In a robot's lift, two cross shafts turn bell cranks that raise the load. One design must serve as both shafts. Datum: the middle of its length.

- It turns through 53 degrees on a fixed 20 mm axle, in two bushes of 23 mm outside diameter pressed 15 mm into the ends. End faces at ±80 mm.
- Two bell cranks, 20 mm plate, are welded on with their inner faces at ±56 mm.
- One shaft also carries two welded fork arms, 15 mm thick, with a 13.4 mm gap centred 4 mm to one side.
- Cranks and arms are bored to suit the tube.
- A rod pushes the fork with 6.35 kN. With an off-centre load, one crank takes up to 355 N m.
- 3,000 a year.

Four plates must sit at exact places before welding, so the tube carries its own stops. It is turned from S355 tube: 36 mm at the ends, 40 mm over the middle 112 mm, and a 44 mm collar 13.4 mm long, 4 mm off the middle. The cranks butt against the 40 mm shoulders, the fork arms against the collar. No jig has to hold those distances.

Between bushes 146 mm apart, the rod bends the tube with 6,350 × 146 / 4 = 232 N m. Beside the collar that is 41 MPa, and 355 N m of torque adds 32 MPa of shear: 69 MPa combined. If all the torque reaches the 36 mm end, the combined stress there is 82 MPa.

The bore is 23 mm right through. It is reamed after welding, which would otherwise pull the bush seats out of line. The shaft without a fork simply keeps an unused collar.

The part in CadQuery (millimetres):

```python
"""Torque tube. It lies along z with one end face at z = 0, so the brief's datum, the middle of its length, is at z = 80."""

import cadquery as cq

LEAD_IN = 0.5
END_PLAY = 0.2
BUSH_OD = 23
HUB_D = 36
TUBE_L = 160
TUBE_D = 40
TUBE_COLLAR_D = 44
BELL_SEAT = 56
FACING = 1.5
BALL_W = 16
CRANK_Y = -14
CRANK_SHOULDER = 2
ROD_Y = CRANK_Y + CRANK_SHOULDER + BALL_W / 2
FORK_GAP = BALL_W + 2 * END_PLAY
ARM_GAP = FORK_GAP - 2 * FACING

TUBE_STEPS = [(TUBE_D, 2 * BELL_SEAT, TUBE_L / 2), (TUBE_COLLAR_D, ARM_GAP, TUBE_L / 2 - ROD_Y)]  # diameter, length, middle

tube = cq.Workplane("XY").circle(HUB_D / 2).extrude(TUBE_L)
for d, length, middle in TUBE_STEPS:
    tube = tube.union(cq.Workplane("XY", origin=(0, 0, middle - length / 2)).circle(d / 2).extrude(length))

result = (
    tube.faces(">Z").workplane().hole(BUSH_OD)
    .faces("<Z or >Z").edges().chamfer(LEAD_IN)
)
```
